Design the holder for the upright drive that turns a humanoid robot's upper body. Datum: the drive's axis, at its mounting face; y back, z up.

- Drive: body 78 mm across and 70 mm long, hanging below z 0. Six M4 threads on a 68 mm circle, the first on the x axis. Its turning hub, 52 mm across, points up.
- The waist's fork turns above z 8, and the cheek screwed to its end above z 7.5.
- Behind stands an upright plate with its face at y 51. It has M5 threads at x ±47.5, z -7 and -23, and 4 mm dowels at x ±36, z -15.
- Loads: 290 N of weight, 66 N m about the axis, and 124 N m tipping forward when the robot bows.
- 100 a year, used in dry rooms. The drive must be fitted to the holder on the bench.

The tipping load matters most. At the plate's face it is 124 + 0.29 x 51 = 139 N m. Prying about the lower edge at z -34, it pulls each upper screw with about 2.2 kN, well below the preload of an M5. Four screws are enough, and two dowels keep the position.

I mill the seat from a 7075 block. A ring 85 mm across holds the drive in a 78.05 mm bore, 34 mm deep, so the wall is about 3.5 mm. On top, a 4 mm lip takes the six countersunk screws and stays 4 mm under the fork and 3.5 mm under its cheek. Its 55 mm opening clears the hub.

Two ears, 108 mm across in all, run back to the plate. Their screw heads sit 6 mm deep in counterbores and clamp 11 mm of metal. They are driven from the front, beside the ring, so the drive can already be in place.

CAD program (build123d, mm):

```python
"""Waist seat."""

import math
from dataclasses import dataclass
from build123d import *

X = Vector(1, 0, 0)
Y = Vector(0, 1, 0)
CUT = Mode.SUBTRACT


def frame(at, z, x):
    return Location(Plane(origin=at, x_dir=x, z_dir=z))


def polar(radius, angle):
    return radius * math.cos(math.radians(angle)), radius * math.sin(math.radians(angle))


PLAY = 0.05
PRESS = 0.02
LEAD_IN, RELIEF = 0.5, 0.4  # chamfer at a seat's mouth; how much thinner a drive is behind the ring that centres it
CLEAR = {2: 2.2, 2.5: 2.7, 3: 3.4, 4: 4.5, 5: 5.5, 6: 6.6}
COUNTERBORE = {2: 4.4, 2.5: 5.2, 3: 6.2, 4: 7.6, 5: 9.5, 6: 11}
SUNK_HEAD = 2.24  # ISO 10642 head diameter, in thread diameters


@dataclass(frozen=True)
class Flange:
    """What a link sees of a drive."""

    name: str
    od: float
    lip: float  # thickness of the link's wall in front of the mounting face
    lip_bore: float
    mounts: tuple  # count, thread, circle
    proud: float  # height of the output face
    pilot: float  # how deep the hub sits in the link
    hub: float
    outs: tuple  # count, thread, circle
    dowels: int
    dowel: float

    shoulder = property(lambda s: s.proud - s.pilot)  # where the link's own face lies


@dataclass(frozen=True)
class Drive(Flange):
    """A drive built as a stack: output bearing, reducer, motor, end shield, board and cap, drawn together by tie screws."""

    ties: tuple  # count, thread; on the circle of the mounts
    bearing: float  # width of the output bearing
    teeth: float  # pitch diameter of the reducer's ring
    cup: float  # from the output bearing to the ring's flange
    flange: float
    boss: tuple  # thread of the screws in the reducer's output, and their circle in a flexspline
    motor: tuple  # stator diameter, stack, end winding, air gap diameter, rotor bore
    ball: tuple  # rotor bearings: bore, outside, width
    stub: float  # the end of the rotor's shaft in the reducer, or the sun's own shank in the rotor's shaft
    spindle: float
    board: str
    length: float
    dome: float = 0  # a cap that is narrower than the housing
    extra: float = 0  # a longer gear room, for a third stage or wider teeth
    shank: tuple = ()  # of a sun that is too small for a bore: length of its pilot; its hexagon across flats, and long

    circle = property(lambda s: s.mounts[2])
    shell = property(lambda s: s.od - RELIEF)
    register = property(lambda s: s.shell - 2)
    z_cup = property(lambda s: -s.bearing)
    z_ring = property(lambda s: s.z_cup - s.cup - s.extra)
    z_web = property(lambda s: s.z_ring - s.flange)
    z_room = property(lambda s: s.z_web - s.ball[2] - 1)
    z_stack = property(lambda s: s.z_room - GAP - s.motor[2])
    z_rear = property(lambda s: s.z_stack - s.motor[1])
    z_shield = property(lambda s: s.z_rear - s.motor[2] - GAP - 1)
    z_cap = property(lambda s: s.z_shield - SHIELD)
    z_board = property(lambda s: s.z_cap - BOARD_POST)
    z_end = property(lambda s: -s.length - s.extra)
    z_spindle = property(lambda s: s.z_cup + SPINDLE_SEAT)
    z_tie = property(lambda s: s.z_cap - CAP_FLANGE if s.dome else s.z_end + s.ties[1])
    bore = property(lambda s: s.circle - s.ties[1] - 2)
    cap_bore = property(lambda s: s.dome - 4 if s.dome else s.bore)
    bonded = property(lambda s: s.ties[1] <= 2)  # no reamer is under 2, so the smallest dowels are glued in
    flat = property(lambda s: round(0.42 * s.stub, 1))  # from the axis to the flat that drives the reducer
    boss_t = property(lambda s: round(s.teeth / 7) / 2)
    spigot = property(lambda s: round(s.hub / 4))  # centres the reducer's output on the bearing
    thread_depth = property(lambda s: (s.proud + s.bearing) / 2 - 0.25)


GAP = 0.5
SHIELD = 2
BOARD_POST = 2
CAP_FLANGE = 3
SPINDLE_SEAT = 4
WAIST = Drive("Waist drive", 78, 4, 55, (6, 4, 68), 10, 2, 52, (6, 5, 38), 1, 4,
              (6, 3), 12, 56, 12.5, 3.5, (5, 0), (60, 10, 3, 40, 33), (10, 15, 4), 7, 2, "Waist driver", 70, 61, shank=(5, 6, 8))
PELVIS_Y = 51
SEAT_R, SEAT_DEPTH, SEAT_EARS, SEAT_EAR_Y = 42.5, 34, 54, 34
SEAT_SCREWS = [frame((x, SEAT_EAR_Y, z), -Y, X) for x in (-47.5, 47.5) for z in (-7, -23)]
SEAT_DOWELS = [frame((x, PELVIS_Y, -15), -Y, X) for x in (-36, 36)]


def outline(corners):
    """A face through corners (u, v); a third number is the corner's radius, or its chamfer if negative."""
    points = [Vector(*c[:2]) for c in corners]
    if sum(a.cross(b).Z for a, b in zip(points, points[1:] + points[:1])) < 0:
        return outline(corners[::-1])
    turns = []
    for k, corner in enumerate(corners):
        here, size = points[k], corner[2] if len(corner) > 2 else 0
        back, on = (points[k - 1] - here).normalized(), (points[(k + 1) % len(points)] - here).normalized()
        half = math.radians(back.get_angle(on)) / 2
        leg = size / math.tan(half) if size > 0 else -size
        middle = here + (back + on).normalized() * (size / math.sin(half) - size) if size > 0 else None
        turns.append((here + back * leg, middle, here + on * leg))
    return closed(turns)


def closed(turns):
    """Straight lines from turn to turn; a turn is (start, middle of its arc or None, end)."""
    edges = []
    for (start, middle, end), following in zip(turns, turns[1:] + turns[:1]):
        if (end - start).length > 1e-6:
            edges.append(Edge.make_line(start, end) if middle is None else Edge.make_three_point_arc(start, middle, end))
        if (following[0] - end).length > 1e-6:
            edges.append(Edge.make_line(end, following[0]))
    return Face(Wire(edges))


def disc(d, u=0, v=0):
    return Pos(u, v) * Face(Wire.make_circle(d / 2))


def pad(width, height, radius=0, u=0, v=0):
    return outline([(u + i * width / 2, v + k * height / 2, radius) for i, k in ((-1, -1), (1, -1), (1, 1), (-1, 1))])


def softened(face, radius):
    """The face with each sharp corner rounded."""
    face = face.faces()[0]
    ends = [(e @ t, e % t) for e in face.edges() for t in (0, 1)]
    sharp = [v for v in face.vertices() if (ways := [way for at, way in ends if (at - Vector(v)).length < 1e-4])[0].cross(ways[-1]).length > 0.05]
    return face.fillet_2d(radius, sharp)


def upward(plan, z0, z1, mode=Mode.ADD, place=Location()):
    extrude(place * Pos(0, 0, z0) * plan, z1 - z0, dir=Plane(place).z_dir, mode=mode)


def turned(profile, mode=Mode.ADD, places=(Location(),)):
    """Revolves corners (diameter, z) about the z axis of each place."""
    solid = Solid.revolve(Plane.XZ * outline([(c[0] / 2, *c[1:]) for c in profile]), 360, Axis.Z)
    add([place * solid for place in places], mode=mode)


def circle_of(count, circle, place=Location(), start=0.5):
    """Places on a bolt circle; the first lies half a step from +x."""
    return [place * Pos(*polar(circle / 2, 360 * (k + start) / count)) for k in range(count)]


def sunk(places, depth):
    return [place * Pos(0, 0, -depth) for place in places]


def facing(places):
    return [place * Rot(180, 0, 0) for place in places]


def holes(places, d, depth):
    """Holes that run along -z of each place."""
    turned([(0, 0), (d, 0), (d, -depth), (0, -depth)], CUT, places)


def bored(places, d, depth):
    """Seats with a lead-in."""
    turned([(0, 0), (d + 2 * LEAD_IN, 0), (d, -LEAD_IN), (d, -depth), (0, -depth)], CUT, places)


def countersunk(places, m, depth):
    turned([(0, 0), (SUNK_HEAD * m, 0), (CLEAR[m], (CLEAR[m] - SUNK_HEAD * m) / 2), (CLEAR[m], -depth), (0, -depth)], CUT, places)


def counterbored(places, m, depth, above):
    """Clearance holes under heads that bear on each place, with their counterbores above."""
    turned([(0, above), (COUNTERBORE[m], above), (COUNTERBORE[m], 0), (CLEAR[m], 0), (CLEAR[m], -depth), (0, -depth)], CUT, places)


def mount_places(size, place, lip=0):
    return circle_of(size.mounts[0], size.mounts[2], place * Pos(0, 0, lip or size.lip))


def drive_seat(size, place, depth, lip=0):
    """The bore that centres a drive, and the wall that it is screwed to."""
    lip = lip or size.lip
    if depth:
        bored([place * Pos(0, 0, -depth) * Rot(180, 0, 0)], size.od + PLAY, depth)
    holes([place * Pos(0, 0, lip)], size.lip_bore, lip)
    countersunk(mount_places(size, place, lip), size.mounts[1], lip)


with BuildPart() as seat:
    ears = pad(2 * SEAT_EARS, PELVIS_Y - SEAT_EAR_Y, 0, 0, (PELVIS_Y + SEAT_EAR_Y) / 2)
    upward(softened(disc(2 * SEAT_R) + ears, 4.5), -SEAT_DEPTH, WAIST.lip)
    drive_seat(WAIST, Rot(0, 0, 90), SEAT_DEPTH)
    counterbored(sunk(SEAT_SCREWS, 6), 5, PELVIS_Y - SEAT_EAR_Y - 6, 6)
    holes(facing(SEAT_DOWELS), 4 + PRESS, 8)

result = seat.part
```
